Each arm of a surgical robot tilts in a fork. The fork's two side plates carry screw heads on their outer faces, and these need a smooth cover that staff can wipe and drapes can slide over.

- The side plate is a disc of 150 mm diameter with a 1 mm edge chamfer. Its outer face and centre are the datum.
- Four M6 cap heads, 10 mm across and 6 mm high, stand at 66.5 mm radius, at 29°, 53°, 127° and 151°.
- On some plates six M5 heads, 8.5 mm across and 5 mm high, also stand on a 44 mm circle.
- Two M3 threads, 8 mm deep, lie on a 96 mm circle at 90° and 270°.
- One cap must fit every plate.
- It carries no load beyond knocks and wiping.
- 240 a year; the shape may still change.

The shape may change, so I print it in PA12 rather than pay for a mould, and paint it for wiping.

The cap is a shallow dish, 149 mm across and 14 mm high, so it stays just inside the plate's edge. Walls and top are 2 mm. The outer edge has a 10 mm radius for the drapes, with 8 mm inside.

The M6 heads decide the inside. They reach 66.5 + 5 = 71.5 mm from the centre. At their 6 mm height the rounded inner wall is still at 72.2 mm, so they clear by 0.7 mm.

Two 11 mm bosses stand on the plate between both rings of heads. Each has a 9 mm grip under a sunk M3 × 16 screw, which leaves 7 mm in the 8 mm thread.

The model, in CadQuery:

```python
"""Cheek cap; z = 0 is the side plate's inner face, so the plate's outer face, the datum, lies at z = 12."""

import cadquery as cq

CLEAR = {2: 2.4, 2.5: 2.9, 3: 3.4, 4: 4.5, 5: 5.5, 6: 6.6, 8: 9, 10: 11, 12: 13.5}
RECESS = {2: 4.4, 2.5: 5.2, 3: 6.2, 4: 7.8, 5: 9.5, 6: 11, 8: 14.5, 10: 17.5, 12: 20}
FORK_R = 75
CHEEK = 12
CHEEK_CAP = 14
CHEEK_CAP_PCD = 96

cheek_cap_spots = [(0, CHEEK_CAP_PCD / 2), (0, -CHEEK_CAP_PCD / 2)]

top = CHEEK + CHEEK_CAP
room = (
    cq.Workplane("XY", origin=(0, 0, CHEEK))
    .circle((2 * FORK_R - 5) / 2)
    .extrude(CHEEK_CAP - 2)
    .faces(">Z")
    .edges()
    .fillet(8)
)
bosses = (
    cq.Workplane("XY", origin=(0, 0, CHEEK))
    .pushPoints(cheek_cap_spots)
    .circle(11 / 2)
    .extrude(CHEEK_CAP - 1)
)
cap = (
    cq.Workplane("XY", origin=(0, 0, CHEEK))
    .circle((2 * FORK_R - 1) / 2)
    .extrude(CHEEK_CAP)
    .faces(">Z")
    .edges()
    .fillet(10)
    .cut(room)
    .union(bosses)
    .copyWorkplane(cq.Workplane("XY", origin=(0, 0, top)))
    .pushPoints(cheek_cap_spots)
    .cboreHole(CLEAR[3], RECESS[3], CHEEK_CAP - 9)
)

result = cap
```
